The rear end of a servomotor's shaft drives a position encoder through a flexible disc. This hub carries the disc's two driving pins.

Datum: shaft shoulder at z = 0, z toward the encoder; key at +y.
- Shaft stub 10.025 mm, 7 long, with a 3 x 3 x 6 key whose top stands 6.2 mm from the axis.
- Two bought pins, 3 mm by 10 long, at x = ±9; they end at z = 14.5, with 5 mm free for the disc.
- The encoder's own two pins, at y = ±9, come through the disc to z = 8.4. They need 1 mm or more of end room for length errors.
- The hub passes through a 26 mm hole.
- No play in angle is allowed: the pins set the motor's phase. Torque is under 0.05 N m, reversing.
- Up to 100 °C, 3000 rpm.
- 20,000 a year.

Angle matters here, not strength: 0.05 N m puts under 3 N on each pin. The hub is steel, 42CrMo4, so it grows with the shaft and its press of 0.025 mm stays the same when hot. The key sets the angle, and the press takes out the play.

It is turned to 24 mm, which clears the 26 mm hole by 1 mm all round. The body is 7 mm long, and two lugs, 6.5 mm wide, rise another 2.5 mm along x. They give the pins their depth: seats reamed to 2.98 mm, with the pins 5 mm in and 5 mm out.

Between the lugs the face lies at z = 7. The encoder's pins end at 8.4 and so keep 1.4 mm of end room, which a plain round hub of the full height would block.

The keyway reaches 6.4 mm from the axis, 0.2 mm above the key. It runs right through, so it can be broached.

The part in OpenSCAD (millimetres):

```openscad
// Coupling hub.

$fn = 96;

LEAD_IN = 0.5;
// a solid pin's seat is under size; a seat is reamed and drilled past its pin
PIN_FIT = 0.02;
PIN_REAMED = 0.5;
PIN_DRILLED = 1.2;
STUB_D = 10;
HUB_KEY_W = 3;
COUPLING_D = 24;
HUB_L = 7;
TONGUE_W = 6.5;
TONGUE_H = 2.5;
HUB_KEYWAY_R = 6.4;
DRIVE_PCD = 18;
DRIVE_PIN_D = 3;
DRIVE_PIN_DEPTH = 5;

eps = 0.01;

// Drilled with a 140 degree point, chamfered and reamed, down from z = 0.
module pin_seat(d, depth) {
    r = d / 2;
    drill_r = (round(d) - 0.2) / 2;
    reamed = -(depth + PIN_REAMED);
    end = -(depth + PIN_DRILLED);
    rotate_extrude()
        polygon([
            [0, eps], [r + 0.3, eps], [r + 0.3, 0], [r, -0.3],
            [r, reamed], [drill_r, reamed],
            [drill_r, end], [0, end - drill_r * tan(20)]
        ]);
}

module hub() {
    difference() {
        rotate_extrude()
            polygon([
                [STUB_D / 2 + LEAD_IN, 0],
                [COUPLING_D / 2, 0],
                [COUPLING_D / 2, HUB_L + TONGUE_H],
                [STUB_D / 2, HUB_L + TONGUE_H],
                [STUB_D / 2, LEAD_IN]
            ]);

        // Tongue
        for (a = [0, 180])
            rotate([0, 0, a])
                translate([-COUPLING_D, TONGUE_W / 2, HUB_L])
                    cube([2 * COUPLING_D, COUPLING_D, TONGUE_H + eps]);

        // Keyway
        translate([-HUB_KEY_W / 2, 0, -eps])
            cube([HUB_KEY_W, HUB_KEYWAY_R, HUB_L + 2 * eps]);

        // Drive pin seats
        for (a = [0, 180])
            rotate([0, 0, a])
                translate([DRIVE_PCD / 2, 0, HUB_L + TONGUE_H])
                    pin_seat(DRIVE_PIN_D - PIN_FIT, DRIVE_PIN_DEPTH);
    }
}

hub();
```
